Each drive wheel of a cleaning robot hangs on a sprung arm. A post inside the coil spring holds the bolt that limits the arm's travel.

1. The post hangs from a sheet-metal stack 6 mm thick, on an M6 x 16 screw from above.
2. With the wheel hanging free, the arm's underside is 99 mm below that stack. A 3 mm rubber washer lies under the arm, on the head of a shoulder bolt: shoulder 8 x 50 mm, thread M6 x 10 mm. The bolt screws up into the post.
3. The coil spring around it has a 19 mm bore and must not rub.
4. A rubber stop, 18 mm outside and 8 mm inside, sits on the bolt against the post's lower end.
5. Loads: 200 N of pull with the wheel hanging free, 550 N of push at the stop.
6. Damp surroundings. 4,000 a year.

The length follows from the stack: 99 + 3 - 50 = 52 mm. A 15 mm diameter leaves 2 mm all round inside the spring and still backs the rubber stop well beyond its 8 mm bore.

Loads are small: 550 N on the tapped section, about 148 mm², is under 4 MPa. Aluminium 6061 bar is therefore enough; it resists damp and turns quickly. The post is faced, chamfered 0.5 mm, drilled and tapped in a lathe.

Both ends have the same M6 thread, 14 mm deep, so the post can't be fitted upside down. Screw and bolt each engage 10 mm and can't bottom. The two drilled holes end 13 mm apart, which leaves a solid middle.

The part in CadQuery (millimetres):

```python
"""Spring post."""

import cadquery as cq

POST_D = 15
SPRING_POST_H = 52

POST_THREAD = 14
height = SPRING_POST_H

bore = (
    cq.Workplane("XZ")
    .polyline([(0, 0), (3, 0), (3, POST_THREAD), (2.5, POST_THREAD), (2.5, POST_THREAD + 4), (0, POST_THREAD + 5.5)])
    .close()
    .revolve(360, (0, 0, 0), (0, 1, 0))
)

post = (
    cq.Workplane("XY")
    .circle(POST_D / 2)
    .extrude(height)
    .edges("%CIRCLE")
    .chamfer(0.5)
    .cut(bore)
    .cut(bore.mirror("XY", (0, 0, height / 2)))
)

result = post
```
